- Joins the tops of two upright guide shafts in a robot's wheel suspension, and holds the upper end of the spring between them.
- Datum: midpoint between the shafts, at their top faces.
- Shafts: 12 mm diameter, 80 mm apart, tapped M6 in the top. A carrier on ball bearings slides on both, so they must be set parallel at assembly.
- Spring guide: hangs below the datum; 28 mm flange, tapped M5 on its axis.
- Load: the spring pushes up with 57 N at rest and 101 N at full travel. At the end stop the guide passes on up to 250 N.
- Dry indoor air.
- 400 a year, two for each robot.

This is a short beam with a load at its middle, so a flat strip does the job. Laser-cut S235 needs no tool and no bend, and zinc plating is enough indoors.

The strip is 28 mm wide, to back the whole flange of the spring guide, and 104 mm long, which leaves 12 mm beyond each shaft's axis. At the end stop, 250 N over the 80 mm span gives 5 N m. Through the 5.5 mm centre hole, 22.5 mm of width remains: 5,000 / (22.5 × 25 / 6) = 53 MPa in 5 mm steel, under a quarter of yield.

The end holes are 6.6 mm for M6 screws, so each shaft can shift 0.3 mm any way. The fitter runs the carrier up and down while tightening, and the bearings set the shafts parallel. A close fit here would force them to the strip's own spacing. The corners have a 6 mm radius.

The part in build123d (millimetres):

```python
"""Spring bridge. Ties the shafts' tops. Their screws are tightened with the carrier run up and down, which sets them parallel."""

from build123d import *

SIDES = (1, -1)  # one shaft lies toward +y, the other toward -y
SHAFT_D = 12
SHAFT_Y = 40
SLIDES = [(0, y * SHAFT_Y) for y in SIDES]
BRIDGE = 5
GUIDE_FLANGE_D = 28
CLEAR = {2: 2.4, 3: 3.4, 4: 4.5, 5: 5.5, 6: 6.6, 8: 9, 10: 11}

with BuildPart() as bridge:
    with BuildSketch():
        RectangleRounded(GUIDE_FLANGE_D, 2 * (SHAFT_Y + SHAFT_D), 6)
    extrude(amount=BRIDGE)
    Hole(CLEAR[5] / 2)
    with Locations(*SLIDES):
        Hole(CLEAR[6] / 2)

result = bridge.part
```
